Needed 1,000 times a year, this cover closes the top of a small indoor sorting robot under a tray that tips sideways. From the floor under the axle's middle, with y to the tail, it meets the lower shell at z 44 on a 241 mm circle cut by flats 210 apart, with M3 inserts in 8 mm pillars at (±61.3, -96.1) and (±94.5, 63.7), and it clears 72 mm wheels at z 36 behind the flats, a range sensor looking forward at z 40 to 48.5, a slide switch at (81, 53) and, at the tail, a charging-contact carrier 62 wide that reaches up to z 43.8. Two 6 mm thick arms at y ±82, topping out at z 75 at rest and carrying the tray on 7 mm posts at x -19 and 34, swing up through it between x -72 and 50, a 3 mm rod at y -33.5 crosses it between x -50 and 0, and the tray's underside comes down to z 83.5 and sweeps 46.6 from a pivot line at x -70, z 52.

The deck has to fit between the arms and the tray, so its top is at z 82, 1.5 under the resting tray. Its rounded edge lies 44.8 from the pivot line, and the tray passes it with 1.8 to spare.

ABS is moulded in two plates parted at the seam, with 3 mm walls and 1° of draft.

- **Slots:** 9.5 wide, which leaves 1.2 on each side of the arms' posts. The arms' slots run from x -75.5 to 53.5, at least 3 beyond the arms' sweep at each end.
- **Ribs:** two, 4 deep, stiffen the deck beside the front slot and the rod's slot.
- **Screw notches:** 9.5 deep, they sink the heads out of the tray's way. Tubes below carry the clamp load down to the pillars.
- **Arches:** their top at z 75 leaves 3 over the tyre, and the wall is thickened round them.
- **Lip:** 2 deep, it locates the shell in the tub.

The deck also steps down at the tail and carries a raised name pad.

The part in CadQuery (millimetres):

```python
"""Upper shell."""

from math import cos, radians, sin, tan
import cadquery as cq

BODY_R, BODY_HALF = 120.5, 105  # a circle cut by two flats, at the seam
SEAM_Z = 44
DECK_Z = 82
STEP_Y, STEP_Z = 72.5, 75.5  # the deck steps down at the tail
WALL = 3
DRAFT = 1
EDGE_R = 2
CORNER_BLEND = 4
LAP = 2
LAP_WALL = 1.3
ARCH_HALF, ARCH_TOP, ARCH_WALL = 41.5, 75, 4.3
GUARD_X, GUARD_Y, GUARD_WALL, GUARD_HOLE_R = 87, 47, 1.4, 27  # walls round the wheel wells
EYE_W = 5
EYE_HIGH = 49
NOTCH_ANGLES, NOTCH_R, NOTCH_W, NOTCH_Z, NOTCH_BLEND = (-57.5, -122.5, 34, 146), 114, 8.5, 72.5, 0.8
PILLAR_D = 8
SLOT_W, SLOT_FROM, SLOT_TO, ROD_SLOT_TO = 9.5, -75.5, 53.5, 10
PIN_HOLE_X, PIN_HOLE_YS, PIN_HOLE_D = 97.5, (35, 55.5), 2
PAD_X, PAD_SIZE, PAD_HIGH = 81, (30, 64), 1.2  # the raised name pad
SWITCH_AT, SWITCH_OPENING = (81, 53), (5.5, 10.5)
ARM_Y = 82
ROD_Y = -33.5
AXLE_Z = 36
M3_CLEAR = 3.4
DOCK_FLANGE = 31


def slope(angle):
    return tan(radians(angle))


def polar(r, angle, centre=(0, 0)):
    return centre[0] + r * cos(radians(angle)), centre[1] + r * sin(radians(angle))


def turn(body, angle):
    """The body, turned about the z axis."""
    return body.rotate((0, 0, 0), (0, 0, 1), angle)


def outline(points):
    """A closed outline through (x, y) or (x, y, corner radius)."""
    corners = [p[:2] for p in points]
    sketch = cq.Sketch().polygon([*corners, corners[0]])
    for x, y, r in (p for p in points if len(p) == 3 and p[2]):
        sketch = sketch.vertices(cq.NearestToPointSelector((x, y, 0))).fillet(r).reset()
    return sketch


def rounded(length, width, r):
    """A rectangle with round corners."""
    return cq.Sketch().rect(length, width).vertices().fillet(r).reset()


def mirrored(half):
    """The whole of an outline whose right half is given."""
    return [*half, *((-p[0], *p[1:]) for p in reversed(half))]


def prism(points, plane, origin, length):
    """An outline extruded by length to both sides of its plane."""
    return cq.Workplane(plane, origin=origin).placeSketch(outline(points)).extrude(length, both=True)


def peg(d, z0, z1, draft=DRAFT):
    """A round boss or core pin that is d across at z0 and grows by its draft toward z1."""
    high = abs(z1 - z0)
    cone = cq.Solid.makeCone(
        d / 2, d / 2 + high * slope(draft), high, cq.Vector(0, 0, z0), cq.Vector(0, 0, z1 - z0)
    )
    return cq.Workplane(obj=cone)


def blade(length, wall, z0, z1, draft=0.5):
    """A rib along x that is wall thick at its edge z0 and grows toward its root z1."""
    grow = 2 * abs(z1 - z0) * slope(draft)
    return (
        cq.Workplane("XY", origin=(0, 0, z0))
        .rect(length, wall)
        .workplane(offset=z1 - z0)
        .rect(length + grow, wall + grow)
        .loft()
    )


def hull(inset, z0, z1, edge=0):
    """The body's plan, inset from its skin, from z0 to z1; it draws in toward z1, where its edge is rounded."""
    way = 1 if z1 > z0 else -1
    inset += way * (z0 - SEAM_Z) * slope(DRAFT)
    plan = (
        cq.Sketch()
        .circle(BODY_R - inset)
        .rect(2 * (BODY_HALF - inset), 3 * BODY_R, mode="i")
        .vertices()
        .fillet(CORNER_BLEND)
        .reset()
    )
    body = cq.Workplane("XY", origin=(0, 0, z0)).placeSketch(plan).extrude(z1 - z0, taper=DRAFT)
    if edge:
        body = body.faces(">Z" if way > 0 else "<Z").edges().fillet(edge)
    return body


def eye(end):
    """The half of the nose's slot that lies in the shell, open to the seam."""
    half = [(EYE_W / 2 + 0.1, SEAM_Z - LAP - 1), (EYE_W / 2 - 0.05, end, EYE_W / 2 - 0.15)]
    return prism(mirrored(half), "XZ", (0, -BODY_R + WALL, 0), WALL + 1)


def guard(root):
    """The lint guard round the left wheel's well, from the seam to its root."""
    edge = SEAM_Z + 0.2
    far = BODY_HALF - WALL / 2 - 0.9
    walls = turn(blade(2 * GUARD_Y + GUARD_WALL, GUARD_WALL, edge, root), 90).translate((GUARD_X, 0, 0))
    for y in (-GUARD_Y, GUARD_Y):
        walls = walls.union(blade(far - GUARD_X, GUARD_WALL, edge, root).translate(((GUARD_X + far) / 2, y, 0)))
    half = [(GUARD_HOLE_R + 0.6, SEAM_Z - 1), (GUARD_HOLE_R, AXLE_Z + GUARD_HOLE_R, 18)]
    return walls.cut(prism(mirrored(half), "YZ", (GUARD_X, 0, 0), 3))


def jamb(root):
    """The left wall is thicker round the wheel's arch, from the seam to its root."""
    return turn(blade(2 * GUARD_Y, 2, SEAM_Z, root, DRAFT), 90).translate((BODY_HALF - ARCH_WALL + 1, 0, 0))


def notch(grow=0, z=NOTCH_Z):
    """The pocket for a shell screw, on the +x axis; grown, it is the wall round that pocket."""
    width = NOTCH_W + 0.7 + 2 * grow
    return (
        cq.Workplane("XY", origin=(NOTCH_R + 8, 0, DECK_Z + 1))
        .slot2D(16 + width, width)
        .extrude(z - DECK_Z - 1, taper=2)
    )


def step(inset):
    """What the step in the deck takes off the tail, outside or inside."""
    y, z = STEP_Y - inset, STEP_Z - inset
    points = [
        (y, z, 0.5 + inset / 2),
        (BODY_R + 5, z),
        (BODY_R + 5, DECK_Z + 1),
        (y - (DECK_Z + 1 - z) * slope(2), DECK_Z + 1),
    ]
    return prism(points, "YZ", (0, 0, 0), BODY_R)


def upper_skin():
    """The upper shell's outside: deck, step, name pad and screw notches."""
    deck = hull(0, SEAM_Z, DECK_Z, EDGE_R).cut(step(0))
    for angle in NOTCH_ANGLES:
        deck = deck.cut(turn(notch(), angle))
    # the round end of each notch's rim; the blend runs on along the tangent edges
    rims = [
        deck.edges(cq.NearestToPointSelector((*polar(NOTCH_R - 3, angle), DECK_Z))).val()
        for angle in NOTCH_ANGLES
    ]
    deck = deck.newObject(rims).fillet(NOTCH_BLEND)
    pad = (
        cq.Workplane("XY", origin=(PAD_X, 0, DECK_Z))
        .placeSketch(rounded(*PAD_SIZE, 1.5))
        .extrude(PAD_HIGH, taper=10)
    )
    return deck.union(pad)


def make_upper_shell():
    ceiling = DECK_Z - WALL
    notches = [polar(NOTCH_R, angle) for angle in NOTCH_ANGLES]

    room = hull(WALL, SEAM_Z - LAP - 1, ceiling, 1).cut(step(WALL))
    room = room.union(  # the wall follows the name pad
        cq.Workplane("XY", origin=(PAD_X, 0, ceiling))
        .placeSketch(rounded(PAD_SIZE[0] - WALL, PAD_SIZE[1] - WALL, 3))
        .extrude(PAD_HIGH, taper=45)
    )
    # the notches' walls, and tubes down to the tub's pillars
    for angle in NOTCH_ANGLES:
        room = room.cut(turn(notch(2, NOTCH_Z - WALL), angle))
    for x, y in notches:
        room = room.cut(peg(PILLAR_D - 0.4, SEAM_Z, NOTCH_Z - 1, 0.5).translate((x, y, 0)))
    for angle in (0, 180):
        room = room.cut(turn(guard(ceiling + PAD_HIGH + 0.5), angle))
        room = room.cut(turn(jamb(ceiling + 0.5), angle))
    for y in (SLOT_W - ARM_Y - 2, ROD_Y - SLOT_W):  # ribs beside the slots
        rib = blade(SLOT_TO - SLOT_FROM, 1.4, ceiling - 4, ceiling + 1)
        room = room.cut(rib.translate(((SLOT_FROM + SLOT_TO) / 2, y, 0)))

    # the lip that locates it in the tub
    seam = cq.Workplane("XY", origin=(0, 0, SEAM_Z))
    lap = (
        hull(WALL - LAP_WALL, SEAM_Z, SEAM_Z - LAP)
        .cut(seam.pushPoints(notches).circle(PILLAR_D).extrude(1.5 * LAP, both=True))
        .cut(seam.box(2 * DOCK_FLANGE + 10, 30, 3 * LAP).translate((0, BODY_R, 0)))
        .cut(seam.box(3 * BODY_R, 2 * GUARD_Y + 4, 3 * LAP))
    )

    shell = upper_skin().union(lap).cut(room)

    for side in (1, -1):  # wheel arches
        shell = shell.cut(
            cq.Workplane("YZ", origin=(side * BODY_HALF, 0, 0))
            .moveTo(-ARCH_HALF, SEAM_Z)
            .threePointArc((0, ARCH_TOP), (ARCH_HALF, SEAM_Z))
            .lineTo(0, SEAM_Z - 1)
            .close()
            .extrude(ARCH_WALL + 2, both=True)
        )
    shell = shell.cut(eye(EYE_HIGH))
    # slots for the arms and the push rod
    for y, end, top in ((-ARM_Y, SLOT_TO, DECK_Z), (ARM_Y, SLOT_TO, STEP_Z), (ROD_Y, ROD_SLOT_TO, DECK_Z)):
        shell = shell.cut(
            cq.Workplane("XY", origin=((SLOT_FROM + end) / 2, y, top - WALL - 0.5))
            .slot2D(end - SLOT_FROM + 0.1, SLOT_W + 0.1)
            .extrude(WALL + 1, taper=DRAFT)
        )
    for x, y in [(x * PIN_HOLE_X, s * y) for x in (-1, 1) for s in (-1, 1) for y in PIN_HOLE_YS]:
        shell = shell.cut(peg(PIN_HOLE_D, DECK_Z + 0.5, ceiling - 0.5).translate((x, y, 0)))
    shell = shell.cut(
        cq.Workplane("XY", origin=(*SWITCH_AT, ceiling - 0.5))
        .placeSketch(rounded(*SWITCH_OPENING, 0.6))
        .extrude(WALL + 1, taper=DRAFT)
    )
    for x, y in notches:
        shell = shell.cut(peg(M3_CLEAR, NOTCH_Z + 0.1, SEAM_Z - 1, 0.5).translate((x, y, 0)))
    return shell


result = make_upper_shell()
```
